This is the outer wall of a robot's control cabinet: right side, front and a short return on the left, where the door begins. Heights are from the floor; y runs backward from the column's axis at 0.

- Outside: 440 mm wide, front at y = −965, rear at −145, door seam at −872. Both front corners have a 55 mm radius, as on the console above.
- It stands on a deck at 162 mm. The console's lower edge slopes at 25°, from 1,410 mm at the rear to 1,028 at the front.
- Front, on the centreline: an isolator at 922 mm (22 mm keyed, four M4 on a 48 mm square) and a lamp lens 407.4 × 15.4 mm, upright, at 583.
- Right side (y, height): 120 mm fan at (−700, 320), M4 on a 105 mm square, with no access for fingers; M20 inlets at (−240, 280) and (−420, 380); M16 inlet at (−330, 340).
- 12 a year.

One sheet wraps all three sides, so no seam lies at the visible front corners. It is 1.5 mm DC01, laser-cut flat with every opening in it; then both corners are rolled to the 55 mm radius. Rolling suits so large a radius without a special press tool.

The top edge is cut to the 25° plane, so the console sits on it all round. On the left the wall ends at the door seam, which leaves the rest of that side open.

The fan has no open hole. A field of 96 staggered 8 mm holes, 10 mm apart, keeps fingers out and leaves 4,800 mm² for air. The middle stays closed, where the fan's hub would block the flow anyway.

The isolator's hole is 22.3 mm with a key notch, so the handle can't turn in the sheet. The lamp's slot is 408 × 16 mm, 0.3 mm clear round its lens.

The part in CadQuery (millimetres):

```python
"""Cabinet shell."""

from math import cos, hypot, radians, sin, tan
import cadquery as cq

CLEAR = {3: 3.4, 4: 4.5, 5: 5.5, 6: 6.6, 8: 9, 10: 11, 12: 13.5, 14: 15.5, 16: 17.5}
PANEL_HOLE = 22.3
COLUMN_TOP = 1524
DECK_Z = 162
SHEET = 1.5
CAB_HALF = 220
CAB_FRONT = -965
CAB_BACK = -145
CAB_R = 55
DESK_KNEE, DESK_ANGLE, BAND_H = -300, 25, 186
DOOR_SEAM = -872
KEY_NOTCH, KEY_REACH = 3.2, 24.1  # of the isolator's hole, IEC 60947-5-1
ISOLATOR_SCREWS = (48, 48)
ISOLATOR_Z, LAMP_Z, LAMP_L, LAMP_W = 922, 583, 408, 16
FAN_AT, FAN_HOLE, FAN_SCREWS, GRILLE_HOLE, GRILLE_PITCH = (-700, 320), 114, 105, 8, 10
MAINS_AT, AIR_AT, GUARD_AT = (-240, 280), (-330, 340), (-420, 380)


def polar(r, angle):
    return r * cos(radians(angle)), r * sin(radians(angle))


def corners(size, at=(0, 0)):
    return [(at[0] + x * size[0] / 2, at[1] + y * size[1] / 2) for x in (-1, 1) for y in (-1, 1)]


FALL = tan(radians(DESK_ANGLE))
CAB_CORNER = CAB_FRONT + CAB_R


def desk_z(y):
    """The plane of the desk's underside."""
    return COLUMN_TOP - (DESK_KNEE - y) * FALL


def seam_z(y):
    """The plane in which the console sits on the cabinet."""
    return desk_z(y) - BAND_H


def corner_edge(level, angle):
    """The height of a sloping edge so far round one of the cabinet's corners."""
    return level(CAB_CORNER - CAB_R * cos(radians(angle)))


def below_edge(level):
    """What lies under a sloping edge of the cabinet's wall. The edge is square through the sheet all round."""
    half, wide = CAB_HALF - CAB_R, 4 * SHEET
    sections = []
    for angle in range(0, 91, 10):
        x, y = polar(1, angle - 90)
        height = corner_edge(level, angle)
        plane = cq.Plane(origin=(half + x * CAB_R, CAB_CORNER + y * CAB_R, 0), xDir=(x, y, 0), normal=(y, -x, 0))
        sections.append(cq.Workplane(plane).center(0, height / 2).rect(wide, height).val())
    corner = cq.Workplane(obj=cq.Solid.makeLoft(sections))
    front = cq.Workplane("XY", origin=(0, CAB_FRONT, 0)).box(2 * half, wide, level(CAB_FRONT), centered=(True, True, False))
    return (
        cq.Workplane("YZ")
        .polyline([(CAB_CORNER, 0), (CAB_CORNER, level(CAB_CORNER)), (0, level(0)), (0, 0)])
        .close()
        .extrude(CAB_HALF + wide / 2, both=True)
        .union(front)
        .union(corner)
        .union(corner.mirror("YZ"))
    )


def cabinet_wall(left_end):
    """The cabinet's outer wall: up the far side, round the front, and on the door side as far as left_end."""
    half = CAB_HALF - CAB_R
    inner, inner_front = CAB_HALF - SHEET, CAB_FRONT + SHEET
    return (
        cq.Workplane("XY", origin=(0, 0, DECK_Z))
        .moveTo(CAB_HALF, CAB_BACK)
        .lineTo(CAB_HALF, CAB_CORNER)
        .tangentArcPoint((half, CAB_FRONT), relative=False)
        .lineTo(-half, CAB_FRONT)
        .tangentArcPoint((-CAB_HALF, CAB_CORNER), relative=False)
        .lineTo(-CAB_HALF, left_end)
        .lineTo(-inner, left_end)
        .lineTo(-inner, CAB_CORNER)
        .tangentArcPoint((-half, inner_front), relative=False)
        .lineTo(half, inner_front)
        .tangentArcPoint((inner, CAB_CORNER), relative=False)
        .lineTo(inner, CAB_BACK)
        .close()
        .extrude(COLUMN_TOP - DECK_Z)
    )


def grille_spots(rows=6):
    """Holes too small for a finger, staggered over the fan."""
    spots = [((i + k % 2 / 2) * GRILLE_PITCH, k * GRILLE_PITCH * sin(radians(60))) for i in range(-rows, rows + 1) for k in range(-rows, rows + 1)]
    return [(FAN_AT[0] + y, FAN_AT[1] + z) for y, z in spots if 2 * GRILLE_PITCH < hypot(y, z) + 1 < (FAN_HOLE - GRILLE_HOLE) / 2 + 1]


def shell_side_holes():
    """In the far side, by y and z: the fan's grille and screws, mains inlet, guard socket and air inlet."""
    return [(grille_spots(), GRILLE_HOLE), (corners((FAN_SCREWS, FAN_SCREWS), FAN_AT), CLEAR[4]), ([MAINS_AT, GUARD_AT], 20.5), ([AIR_AT], 16.5)]


part = cabinet_wall(DOOR_SEAM).intersect(below_edge(seam_z))

notch_h = KEY_REACH - PANEL_HOLE / 2
part = (
    part.copyWorkplane(cq.Workplane("XZ", origin=(0, CAB_FRONT, 0)))
    .pushPoints([(0, ISOLATOR_Z)])
    .circle(PANEL_HOLE / 2)
    .cutBlind(-SHEET)
    .copyWorkplane(cq.Workplane("XZ", origin=(0, CAB_FRONT, 0)))
    .pushPoints([(0, ISOLATOR_Z + notch_h / 2)])
    .rect(KEY_NOTCH, notch_h)
    .cutBlind(-SHEET)
    .copyWorkplane(cq.Workplane("XZ", origin=(0, CAB_FRONT, 0)))
    .pushPoints(corners(ISOLATOR_SCREWS, (0, ISOLATOR_Z)))
    .circle(CLEAR[4] / 2)
    .cutBlind(-SHEET)
    .copyWorkplane(cq.Workplane("XZ", origin=(0, CAB_FRONT, 0)))
    .pushPoints([(0, LAMP_Z)])
    .slot2D(LAMP_L, LAMP_W, 90)
    .cutBlind(-SHEET)
)

for spots, d in shell_side_holes():
    part = (
        part.copyWorkplane(cq.Workplane("YZ", origin=(CAB_HALF, 0, 0)))
        .pushPoints(spots)
        .circle(d / 2)
        .cutBlind(-SHEET)
    )

result = part
```
